Four of these hang a drone's battery bay from two level 15 mm aluminium tubes, and the bay must come off again with a hand tool. Relative to a tube's axis, the bay's 2 mm floor plate has its underside 5 mm higher, its edge 11 mm inboard, and a captive M4 nut on its upper side 17 mm inboard. With packs and cargo the bay weighs about 10 kg, and a hard landing triples that, which makes 74 N downward at each of the 800 pieces needed a year.

I want one screw to do both jobs: grip the tube and hold the plate. The clamp is therefore a split ring with two ears pointing inboard, and the plate lies on the upper one. An M4 screw from below passes through both ears and into the plate's nut. Both holes are plain, so the screw draws the whole stack together.

The ring is bored 15.1 mm and is 20 mm outside, 14 mm long. The ears are 4 mm thick with a 2 mm gap, which puts the upper face 5 mm above the axis. A 3.2 mm fillet joins ear and ring and ends just short of the plate's edge.

The load acts about 8 mm from the ring: 0.6 N m. One ear alone, with a section modulus of 37 mm³, would see 16 MPa. The screw asks far more of the ears: at the 2 N m usual for an M4 it pulls about 2.5 kN, which makes 20 N m and 540 MPa in each, and 6061-T6 stays bent from 276 MPa. So the screw must be tightened to 0.4 N m only, and secured with thread lock. It then pulls 500 N, which makes 4 N m and 108 MPa, or 124 MPa with the landing, and plain 6061 is enough. With a friction of 0.2, the ring's two halves still hold 200 N along the tube. Milling from a block, drilling and slitting needs no special tooling.

The part in build123d (millimetres):

```python
"""Rail clamp. The tube's axis is z; x points inboard and y up."""

from build123d import *

CLEAR = {3: 3.4, 4: 4.5}
CLAMP_GAP, CLAMP_BLEND = 2, 3.2
RAIL_CLAMP = (15.1, 20, 14, 4, 23, 17, 4)


def corners(sketch, *points):
    """The sketch's vertices nearest to the points."""
    return [sketch.vertices().sort_by_distance((*p, 0))[0] for p in points]


def clamp_outline(sizes):
    """A ring whose ears point to +x."""
    _, outside, _, ear, reach, _, _ = sizes
    half = CLAMP_GAP / 2 + ear
    root = (outside * outside / 4 - half * half) ** 0.5
    with BuildSketch() as section:
        Circle(outside / 2)
        Rectangle(reach, 2 * half, align=(Align.MIN, Align.CENTER))
        fillet(corners(section, (root, half), (root, -half)), CLAMP_BLEND)
        fillet(corners(section, (reach, half), (reach, -half)), 0.8)
    return section.sketch


sizes = RAIL_CLAMP
tapped = False

bore, outside, length, _, reach, at, screw = sizes
outline = clamp_outline(sizes)
with BuildPart() as part:
    extrude(outline, length / 2, both=True)
    Hole(bore / 2)
    Box(reach, CLAMP_GAP, length, align=(Align.MIN, Align.CENTER, Align.CENTER), mode=Mode.SUBTRACT)
    for way, d in ((-1, CLEAR[screw]), (1, screw if tapped else CLEAR[screw])):
        with BuildSketch(Plane.XZ):
            with Locations((at, 0)):
                Circle(d / 2)
        extrude(amount=way * outside, mode=Mode.SUBTRACT)

result = part.part
```
